The rear end of a hospital robot's body, 12 a year. It is wiped with disinfectant and may be bumped at 0.64 m/s by the robot's 16 kg. Heights are above the floor; x is from the middle, and depth from the joint to the side frames.

- Side frames: body 304 mm wide, 58 to 270 mm high; M4 screws along the robot at x = ±140, heights 140 and 240.
- Deck: 3 mm sheet, underside at 267, ending 0.5 mm before the joint. It needs support there, and spills in that gap must not drip onto the mains inlet or the electronics, which end 23 mm before the joint.
- Cover panel 168 x 123 x 3 mm, flush, lower edge at 85.
- Three range sensors at height 257, looking straight back and 45 degrees to each side; window 30 x 6 mm, screws 38 mm apart, board 11 mm behind the skin.
- Mains inlet at (49.5, 229): cut-out 47.5 x 27.5 mm, snaps for a 2 mm panel. 8 mm charge socket at (11, 230).
- Air must enter low down.
- Depth at most 70 mm.

Sensor seats at three angles, a rebate, a gutter and screw bosses in one skin would need a mould with slides. At 12 a year I sinter it from PA12 powder, which needs no supports, and paint it.

The skin is 3 mm thick and 59 mm deep, with 58 mm corner radii. On such a corner the side sensors look out square to the skin at 45 degrees. Each sensor has two screw posts, 11 mm deep.

A ledge reaches under the deck's end. In it, below the gap, runs a gutter 4 mm wide and 3 mm deep, which leads a spill to the corners, where it drips down clear of inlet and electronics. The cover panel lies in a 3 mm rebate on a 7 mm rim. Round the mains inlet the wall is thinned to 2 mm, so its snaps can catch.

Four bosses at the joint take melted-in M4 inserts, since threads in nylon wear. Eleven slots in the floor let air in where no spill falls on them. Whether the skin takes a full-speed bump, 3.3 J, is to be tested.

The part in CadQuery (millimetres):

```python
"""Rear cap."""

import cadquery as cq

SHELL_HALF = 152
CAP_DEPTH = 59
CAP_R = 58
SKIRT_Z = 58
SILL_Z = 85
DECK_Z = 270
WALL = 3
PANEL_T = 3
TOP_R = 6
SKIRT_R = 5
LEDGE = 7
LEDGE_T = 2.5
PANEL_GAP = 0.5
BRIDGE_TOP = DECK_Z - PANEL_T
END_PANEL = (168, 123)
SLOT, SLOT_Z, SENSOR_DEPTH, SENSOR_PITCH = (30, 6), 257, 11, 38
INLET_AT, INLET_CUT, INLET_PANEL = (49.5, 229), (47.5, 27.5), 2  # IEC 60320 C14 with fuse and switch
JACK_AT, JACK_D = (11, 230), 8
CAP_SCREW_X = 140
CAP_SCREW_Z = (140, 240)
GUTTER = (4, 3)  # width and depth
DECK_SCREW = (132, 138)
CLEAR = {2.5: 2.9, 3: 3.4, 4: 4.5, 5: 5.5, 6: 6.6}
INSERT_L = {2.5: 4, 3: 4, 4: 6}
SIDES = (-1, 1)
Y = cq.Vector(0, 1, 0)
Z = cq.Vector(0, 0, 1)


def block(xs, ys, zs):
    """A box between two values along each axis."""
    spans = (xs, ys, zs)
    middle = tuple(sum(s) / 2 for s in spans)
    return cq.Workplane("XY", origin=middle).box(*(abs(s[1] - s[0]) for s in spans))


def rod(d, start, way, length):
    """A cylinder from a point along a direction."""
    return cq.Workplane(cq.Plane(origin=start, normal=way)).circle(d / 2).extrude(length)


def insert_hole(thread, start, way, depth):
    """The seat of a heat-set insert, and room for the screw's tip behind it."""
    seat = rod(thread + 1, start, way, INSERT_L[thread] + 0.5)
    return seat.union(rod(CLEAR[thread], start, way, depth))


def both(half):
    return -half, half


def rounded_block(width, depth, height, radius, z):
    """A box standing on z, with its upright edges rounded."""
    return (
        cq.Workplane("XY", origin=(0, 0, z))
        .box(width, depth, height, centered=(True, True, False))
        .edges("|Z")
        .fillet(radius)
    )


def cap_body(inset):
    """An end cap's skin, or what lies so far inside it. The joint to the side frames is y = 0."""
    return (
        rounded_block(
            2 * (SHELL_HALF - inset),
            2 * (CAP_DEPTH - inset),
            DECK_Z - SKIRT_Z - 2 * inset,
            CAP_R - inset,
            SKIRT_Z + inset,
        )
        .faces(">Z")
        .edges()
        .fillet(TOP_R - inset)
        .faces("<Z")
        .edges()
        .fillet(SKIRT_R - inset)
        .cut(block(both(SHELL_HALF + 1), (0, CAP_DEPTH + 1), (SKIRT_Z - 1, DECK_Z + 1)))
    )


def sensor_planes():
    """On the skin of an end cap, looking out: the middle, and the middle of each corner."""
    planes = []
    for s in (-1, 0, 1):
        way = cq.Vector(s, -1, 0).normalized()
        origin = cq.Vector(s * (SHELL_HALF - CAP_R), CAP_R - CAP_DEPTH, SLOT_Z) + way * CAP_R
        planes.append(cq.Plane(origin=origin, xDir=Z.cross(way), normal=way))
    return planes


fittings = True

face, inside = -CAP_DEPTH, WALL - CAP_DEPTH
half, top = END_PANEL[0] / 2, SILL_Z + END_PANEL[1]

cap = cap_body(0).cut(cap_body(WALL))

for s in SIDES:
    for z in CAP_SCREW_Z:
        cap = cap.union(block((s * (CAP_SCREW_X - 6), s * (SHELL_HALF - 2)), (-12, 0), (z - 6, z + 6)))
        cap = cap.cut(insert_hole(4, (s * CAP_SCREW_X, 0, z), -Y, 10))

# the deck lies on this ledge
cap = cap.union(block(both(DECK_SCREW[0] - 10), (-5, LEDGE - 1), (BRIDGE_TOP - GUTTER[1] - LEDGE_T, BRIDGE_TOP)))
# a spill in the deck's gap runs off at the corners
cap = cap.cut(block(both(DECK_SCREW[0] - 10), (-1, GUTTER[0] - 1), (BRIDGE_TOP - GUTTER[1], BRIDGE_TOP)))

cap = (
    cap.union(block(both(half + 4), (inside, inside + LEDGE_T), (SILL_Z - 4, top + 3)))
    .cut(block(both(half + PANEL_GAP), (face, inside), (SILL_Z - PANEL_GAP, top + PANEL_GAP)))
    .cut(block(both(half - LEDGE), (face, inside + LEDGE_T), (SILL_Z + LEDGE, top - LEDGE)))
)

for plane in sensor_planes():
    for x in both(SENSOR_PITCH / 2):
        seat = plane.toWorldCoords((x, 0, -SENSOR_DEPTH))
        boss = rod(6.5, seat, plane.zDir, SENSOR_DEPTH).intersect(cap_body(1))
        cap = cap.union(boss).cut(rod(1.7, seat, plane.zDir, 6))
    cap = cap.cut(cq.Workplane(plane).box(*SLOT, 2 * SENSOR_DEPTH))

# seam above the skirt
seam = (
    cq.Workplane("XY", origin=(0, 0, SILL_Z - 1))
    .rect(2 * SHELL_HALF + 2, 2 * CAP_DEPTH + 2)
    .extrude(1)
    .cut(rounded_block(2 * SHELL_HALF - 1.2, 2 * CAP_DEPTH - 1.2, 1, CAP_R - 0.6, SILL_Z - 1))
)
cap = cap.cut(seam)

# vents in the floor
vents = (
    cq.Workplane("XY", origin=(0, -CAP_DEPTH / 2 + 3, SKIRT_Z))
    .rarray(16, 1, 11, 1)
    .slot2D(30, 5, 90)
    .extrude(WALL)
)
cap = cap.cut(vents)

if fittings:
    inlet = cq.Workplane("XY", origin=(INLET_AT[0], face + INLET_PANEL, INLET_AT[1]))
    cap = cap.cut(inlet.box(INLET_CUT[0], 4 * WALL, INLET_CUT[1]))
    # thinned for the inlet's snaps
    cap = cap.cut(inlet.box(INLET_CUT[0] + 4, WALL, INLET_CUT[1] + 6, centered=(True, False, True)))
    cap = cap.cut(rod(JACK_D + 0.4, (JACK_AT[0], face, JACK_AT[1]), Y, WALL))

result = cap
```
